- Job: hold a robot's flat harness on its base plate, so that the turning arm above cannot tug at the sockets, and carry the base axis's home switch.
- Datum: base axis and plate top; y points to the rear.
- Harness: lies on the plate along y, about 31 mm wide, leads up to 3.4 mm thick, and among them loose wires: 0.8 mm for switches, fans and the smallest motor, 1.1 mm for the next larger motor. It rises round the axis in front of y = 35.
- Plate: M4 threads at (±24, 52).
- Ring bearing around it: opening of radius 72.
- Turret above: underside at 14.0 mm, turning ±180°, with a magnet strip flush in it on radius 50.
- Switch board: 20 x 12 x 1 mm, two 2.2 x 6.5 mm self-tapping screws 14 mm apart at y = 52. Its face should lie 3 to 4 mm below the strip.
- Dry room, 60 a year.

A low block over the harness can do both jobs. It is 62 x 22 mm, which stays inside the 72 mm radius, and 9.45 mm high. With the 1 mm board on top, 14.0 - 10.45 = 3.55 mm remains to the strip.

The tunnel is 32 mm wide and 3.5 mm high, so the thickest lead just passes. A rigid roof would grip only that lead. The front 6 mm is therefore 3 mm higher and takes a foam strip, 5 mm thick when free, which presses on the thick leads. Under it 6.5 - 5 = 1.5 mm stays free, so alone it would not hold the loose 0.8 and 1.1 mm wires, and the arm could still tug at their sockets. Before the bridge is screwed down, two turns of 10 mm tape therefore go round all leads that pass under it. Pressed down between the thick leads, the tape sticks to the lower wires too and binds them to the thick ones. It goes just behind the bridge, at y = 60 to 70; in front only 38 - 35 = 3 mm of the harness lies flat before it rises to the turning arm.

The M4 heads sit in counterbores on 4 mm of plastic, below the top face. Two 1.8 mm pilot holes take the board's screws. They open into the tunnel, whose roof is 5.95 mm thick there. The 6.5 mm screws go 5.5 mm deep and stop 0.45 mm short of it; longer ones would run into the leads.

It is printed in PETG, lying on its back so that the tunnel stands upright and its roof needs no support.

The part in build123d (millimetres):

```python
"""Cable bridge. Z is measured from the bench: the plate's top, the brief's datum, is at z = 17.35."""

import math
from build123d import *

SHOULDER_Z = 273
UPPER_LEN = 221
FORE_LEN = 222
YAW = 32.5


def pair(u, v):
    return [(-u, v), (u, v)]


def polar(r, *angles):
    return [(r * math.cos(math.radians(a)), r * math.sin(math.radians(a))) for a in angles]


CENTRE = [(0, 0)]
CLEAR = {3: 3.4, 4: 4.5}
COUNTERBORE = {3: 6.4, 4: 8.4}
FOOT_H = 11
PLATE_T = 6.35
PLATE_TOP = FOOT_H + PLATE_T
LUG_SEAT = PLATE_TOP + 4  # under the heads of the M4 screws
BRIDGE_Y, BRIDGE_TOP = 52, 26.8  # harness clamp under the turret
BRIDGE_SCREWS = pair(24, BRIDGE_Y)
TUNNEL_W, TUNNEL_H, PAD_Y, PAD_T = 32, 3.5, (38, 44), 3  # the pad holds the thick leads; tape behind the bridge binds the loose wires to them
GAP = 36  # only for the switches of other axes
ROLL_MAGNET_Z = 58
ROLL_WAIST_D = 16.8
ARM_GAP = 28
SPINDLE_MAGNET_Z = 24
SENSOR_W = 20
SENSOR_D = 12
SENSOR_SHIFT = -2
SENSOR_HOLES = pair(7, SENSOR_SHIFT)
ROLL_STRIP = (4, 1.5)
SENSOR_SUNK = 2.8
HOME_R = {1: 50, 2: 45, 3: 35, 4: (ROLL_WAIST_D + ROLL_STRIP[1]) / 2, 5: 26}
HOME_ARC = {1: (90 - YAW, 180), 2: (90, 120), 3: (90, 135), 4: (90, 180), 5: (-65, 170)}  # where the strip begins, and its sweep
HOME5_X, HOME5_Z = polar(HOME_R[5], HOME_ARC[5][0])[0]
SENSOR_SEAT = {
    1: Plane((0, HOME_R[1], BRIDGE_TOP), (-1, 0, 0), (0, 0, 1)),
    2: Plane((0, GAP + SENSOR_SUNK, SHOULDER_Z + HOME_R[2]), (1, 0, 0), (0, -1, 0)),
    3: Plane((0, GAP + SENSOR_SUNK, UPPER_LEN + HOME_R[3]), (1, 0, 0), (0, -1, 0)),
    4: Plane((0, 14.5, ROLL_MAGNET_Z), (1, 0, 0), (0, -1, 0)),
    5: Plane((HOME5_X, ARM_GAP + 4, FORE_LEN + HOME5_Z), (-HOME5_Z, 0, HOME5_X), (0, -1, 0)),
    6: Plane((0, -14.5, SPINDLE_MAGNET_Z), (-1, 0, 0), (0, 1, 0))}
X, Y, Z = Vector(1, 0, 0), Vector(0, 1, 0), Vector(0, 0, 1)
ON_FLOOR = (Align.CENTER, Align.CENTER, Align.MIN)


def station(axis, at):
    """The sketch plane square to an axis: (y, z) along X, (x, z) along Y, (x, y) along Z."""
    return Plane.YZ.offset(at) if axis is X else Plane.XZ.offset(-at) if axis is Y else Plane.XY.offset(at)


def run(sketch, axis, start, end, mode=Mode.ADD):
    extrude(sketch, amount=abs(end - start), dir=axis * math.copysign(1, end - start), mode=mode)


def bore(axis, d, start, end, at=CENTRE, lead=0, mode=Mode.SUBTRACT):
    """Round holes from start to end, with a lead-in chamfer at the start."""
    with BuildSketch(station(axis, start)) as mouths:
        with Locations(*at):
            Circle(d / 2)
    run(mouths.sketch, axis, start, end, mode)
    if lead:
        inward = axis * math.copysign(1, end - start)
        with Locations(*[Plane(station(axis, start).from_local_coords(p), z_dir=inward) for p in at]):
            Cone(d / 2 + lead, d / 2, lead, align=ON_FLOOR, mode=Mode.SUBTRACT)


def block(xs, ys, zs, mode=Mode.ADD):
    with Locations((sum(xs) / 2, sum(ys) / 2, sum(zs) / 2)):
        Box(*(abs(b - a) for a, b in (xs, ys, zs)), mode=mode)


def pocket(xs, ys, zs):
    block(xs, ys, zs, Mode.SUBTRACT)


def screw_holes(axis, d, outside, seat, end, at, head=None):
    """Counterbored clearance holes."""
    bore(axis, head or COUNTERBORE[d], outside, seat, at)
    bore(axis, CLEAR[d], seat, end, at)


def sensor_seat(axis_number, depth):
    with BuildSketch(SENSOR_SEAT[axis_number]) as pilots:
        with Locations(*SENSOR_HOLES):
            Circle(0.9)
    extrude(pilots.sketch, amount=-6.2, mode=Mode.SUBTRACT)
    if depth:
        with BuildSketch(SENSOR_SEAT[axis_number]) as room:
            with Locations((0, SENSOR_SHIFT)):
                RectangleRounded(SENSOR_W + 1, SENSOR_D + 1, 1)
            with Locations((0, SENSOR_SHIFT - SENSOR_D / 2)):
                Rectangle(7, 12)
        extrude(room.sketch, amount=depth, mode=Mode.SUBTRACT)


front, back, sides = PAD_Y[0], BRIDGE_Y + 8, (-TUNNEL_W / 2, TUNNEL_W / 2)
with BuildPart() as bridge:
    with BuildSketch(Plane.XY.offset(PLATE_TOP)):
        with Locations((0, (front + back) / 2)):
            RectangleRounded(62, back - front, 4)
    extrude(amount=BRIDGE_TOP - PLATE_TOP)
    pocket(sides, (front, back), (PLATE_TOP, PLATE_TOP + TUNNEL_H))
    pocket(sides, PAD_Y, (PLATE_TOP, PLATE_TOP + TUNNEL_H + PAD_T))
    screw_holes(Z, 4, BRIDGE_TOP, LUG_SEAT, PLATE_TOP, BRIDGE_SCREWS)
    sensor_seat(1, 0)

result = bridge.part
```
